- One of two high-voltage plates that bend charged ink drops sideways.
- Datum: on the jet's line where the plates begin. X downstream, Y toward this plate, Z up.
- The opposite plate is flat, 32 mm long, with its face at Y -1.5. The plates stand at plus and minus 4 kV; the field between them should stay below 2.5 kV/mm.
- Drops may swing up to 5 mm toward this plate by X 32.
- An insulating deck lies at Z -10.5. M3 screws come up through it at X 6 and X 26, Y 9.5.
- Earthed parts: a sensor at X -7, a gutter at X 37, and a sleeve of 22.5 mm inside radius around Y 4, Z -10.5.
- Ink mist, wiped with solvent.
- 300 a year.

Strong bending wants a narrow gap, but the drops need room once they have been bent. So the face starts parallel, 2.5 mm from the jet and 4 mm from the other plate: 8 kV/4 mm = 2 kV/mm. After 12 mm it slopes away, and at the exit it is 6.5 mm from the jet, which leaves 1.5 mm beside the widest drops. There the field has fallen to 1 kV/mm.

The plate is milled from 316, which the ink doesn't attack. Its upright corners are rounded to 2 mm, and it is tumbled and polished, because sharp edges start flashover. It is 14 mm high, so the jet passes 3.5 mm below its top, and the top corner keeps 6 mm from the sleeve.

The back is straight, for clamping in the vice. Two blind M3 threads from below hold the plate, so no screw head stands near the jet.

The part in CadQuery (millimetres):

```python
"""Flared plate. Z 0 is the deck's face, and the jet runs at Y -4, Z 10.5; X is as in the brief."""

import cadquery as cq

PITCH = {2: 0.4, 3: 0.5, 4: 0.7, 5: 0.8, 6: 1, 8: 1.25, 10: 1.5}  # ISO coarse threads

JET_Y = -4
PLATES_L = 32
PLATES_H = 14
PLATES_T = 6
PLATES_SCREWS = (6, 26)
STRAIGHT_Y, PLATES_GAP, FLARE_FROM, FLARE = JET_Y - 1.5, 4, 12, 4
FLARED_HOLES = [(x, STRAIGHT_Y + PLATES_GAP + FLARE + PLATES_T / 2) for x in PLATES_SCREWS]
size, thread, depth = 3, 7, 9

face = STRAIGHT_Y + PLATES_GAP
back = face + FLARE + PLATES_T

result = (
    cq.Workplane("XY")
    .polyline([(0, face), (FLARE_FROM, face), (PLATES_L, face + FLARE), (PLATES_L, back), (0, back)])
    .close()
    .extrude(PLATES_H)
    .edges("|Z")
    .fillet(2)
    .pushPoints(FLARED_HOLES)
    .circle((size - PITCH[size]) / 2)
    .cutBlind(depth)
    .pushPoints(FLARED_HOLES)
    .circle(size / 2)
    .cutBlind(thread)
)
```
